The moving end of a cable chain needs a bracket on a travelling mast, 150 a year. It fixes to the outer face of an upright plate with M4 threads 9 and 52 behind the plate's front edge, 14 and 32 below the chain's underside. The chain's end bracket is 41 wide and starts 152 behind that edge; its two M4 screws come down from above, 164 behind the edge and 38 and 50 out from the plate's face. The cables leave the plate 34 back and 72 below the chain, then rise into the chain's front end. Chain and cables hang on it with an estimated 20 N and are shaken at 3 m/s².

Twenty newtons on a 112 mm overhang is a job for sheet metal: 2 mm steel, laser-cut, bent once and zinc-plated. An angle gives a vertical web against the plate and a level shelf under the chain.

The web is 40 high along the four screws, then tapers to 14 at the tip as the bending falls. Where the taper starts, 20 N × 102 mm on the 40 × 2 web alone is about 4 MPa in bending.

The shelf is only 14 wide for the first 135 mm and widens to 66 under the chain. A full-width shelf would block the cables, which have to climb past it from the plate to the chain. Sheet this thin holds too little thread, so two holes take clinch nuts pressed in from below, and the chain bolts on from above with one tool.

CAD program (CadQuery, mm):

```python
"""Chain arm."""

import cadquery as cq

CLEARANCE = {3: 3.4, 4: 4.5, 5: 5.5, 6: 6.6, 8: 9}
CLINCH_HOLE = 5.4
SHEET, BEND_R = 2, 2

BLOCK_SIDE = 120  # across the mast
HALF = BLOCK_SIDE / 2
CHAIN_X = -121
CHAIN_END_SCREWS = [(-6, 12), (6, 12)]
CHAIN_MOVING_Y = 3120
COLUMN_Y = 2900
BACK_T = 8
BACK_Y = COLUMN_Y + HALF
GUSSET_T = 12
GUSSETS_X = (-71, 91)
ARM_AT = (GUSSETS_X[0] - GUSSET_T / 2, BACK_Y + BACK_T)
ARM_L, ARM_LEG, ARM_WEB_L, ARM_WEB_H, ARM_SHELF_FROM, ARM_SHELF_W, ARM_R = 190, 14, 62, 40, 135, 66, 4
ARM_SCREWS = [(y, below) for y in (9, 52) for below in (14, 32)]

stub = 2 * (BEND_R + SHEET)

# a sheet bent once, with its outside corner at the origin
bend = (
    cq.Workplane("XZ")
    .polyline([(0, 0), (-stub, 0), (-stub, -SHEET), (-SHEET, -SHEET), (-SHEET, -stub), (0, -stub)])
    .close()
    .extrude(-ARM_L)
    .edges(cq.selectors.NearestToPointSelector((0, ARM_L / 2, 0)))
    .fillet(BEND_R + SHEET)
    .edges(cq.selectors.NearestToPointSelector((-SHEET, ARM_L / 2, -SHEET)))
    .fillet(BEND_R)
)

web = (
    cq.Workplane("YZ")
    .polyline([(ARM_L, -stub), (0, -stub), (0, -ARM_WEB_H), (ARM_WEB_L, -ARM_WEB_H), (ARM_L, -ARM_LEG)])
    .close()
    .extrude(-SHEET)
    .edges("|X and (not >Z)")
    .fillet(ARM_R)
)

shelf = (
    cq.Workplane("XY")
    .polyline([
        (-stub, ARM_L),
        (-stub, 0),
        (-ARM_LEG, 0),
        (-ARM_LEG, ARM_SHELF_FROM),
        (-ARM_SHELF_W, ARM_SHELF_FROM),
        (-ARM_SHELF_W, ARM_L),
    ])
    .close()
    .extrude(-SHEET)
    .edges("|Z and <X")
    .fillet(ARM_R)
    .edges(cq.selectors.NearestToPointSelector((-ARM_LEG, 0, -SHEET / 2)))
    .fillet(ARM_R)
    .edges(cq.selectors.NearestToPointSelector((-ARM_LEG, ARM_SHELF_FROM, -SHEET / 2)))
    .fillet(2 * ARM_R)
)

screw_holes = (
    cq.Workplane("YZ")
    .pushPoints([(y, -below) for y, below in ARM_SCREWS])
    .circle(CLEARANCE[4] / 2)
    .extrude(-SHEET)
)
nut_holes = (
    cq.Workplane("XY")
    .pushPoints([(CHAIN_X - ARM_AT[0] + x, CHAIN_MOVING_Y - ARM_AT[1] + y) for x, y in CHAIN_END_SCREWS])
    .circle(CLINCH_HOLE / 2)
    .extrude(-SHEET)
)

result = bend.union(web).union(shelf).cut(screw_holes).cut(nut_holes)
```
